On a laboratory centrifuge, the one-line display sits behind an opening in the sloping plastic bezel. A clear pane must close this opening so that spilled water or ethanol cannot reach the electronics.

Datum, mm: centre of the opening, on the bezel's face.

- The opening is 76 × 11 with 2.5 corner radii.
- The bezel is 2.5 thick and its face is curved at R1700 along the opening's length.
- A self-adhesive overlay film covers the bezel. It has an opening of the same size in the same place and must lie over the pane without a step.
- The bezel will get a recess that follows your pane with 0.2 clearance all round.
- The display's front is at least 3 below the face.
- Yearly need: 800.

The overlay already brings adhesive to the edge of the opening, so the pane only needs a rim for it to grip. I make the pane 82 × 17 mm, which is 3 mm larger than the opening on every side. The overlay then holds it and seals it in one step, with no glue over the visible area.

It is clear polycarbonate film, cut by laser and curved to the bezel. Polycarbonate bends under a fingertip where thin glass or acrylic could crack.

The thickness is 0.5 mm. Set into its recess, the pane lies flush with the R1700 face and the overlay crosses its edge flat. The recess leaves 2 mm of the bezel's 2.5 mm wall beneath the rim. Behind the pane at least 2.5 mm of air remains before the display.

The corners are rounded to 4 mm.

CAD program (OpenSCAD, mm):

```openscad
// Display pane. The origin is not the opening's centre: it lies on the bezel's face
// at the top of its crown, with x along the opening, y up the slope and z out of the face.
// The opening's centre is at (-114, -42, -3.8).

$fn = 96;

FILM = 0.5;
CROWN = 1700;
VIEW_AT = [-114, -42];
VIEW = [76, 11];
PANE_LAP = 3;  // the overlay's adhesive laps the clear pane all round
grow = 0;
above = 0;

CORNER = 4;
STEPS = 48;  // facets along the crown
eps = 1;

size = [for (s = VIEW) s + 2 * (PANE_LAP + grow)];

// Points on the crown's arc, in XZ, from angle a0 to a1 off the vertical
function arc(r, a0, a1) = [
    for (i = [0 : STEPS])
        let (a = a0 + (a1 - a0) * i / STEPS)
        [r * sin(a), r * cos(a) - CROWN]
];

module outline() {
    translate(VIEW_AT)
        offset(r = CORNER)
            square([size[0] - 2 * CORNER, size[1] - 2 * CORNER], center = true);
}

// The curved film, a little longer than the pane
module film() {
    a0 = asin((VIEW_AT[0] - size[0] / 2 - eps) / CROWN);
    a1 = asin((VIEW_AT[0] + size[0] / 2 + eps) / CROWN);
    rotate([90, 0, 0])
        linear_extrude(height = 200, center = true)
            polygon(concat(
                arc(CROWN + above, a0, a1),
                arc(CROWN - FILM, a1, a0)
            ));
}

module pane() {
    intersection() {
        linear_extrude(height = 24, center = true) outline();
        film();
    }
}

pane();
```
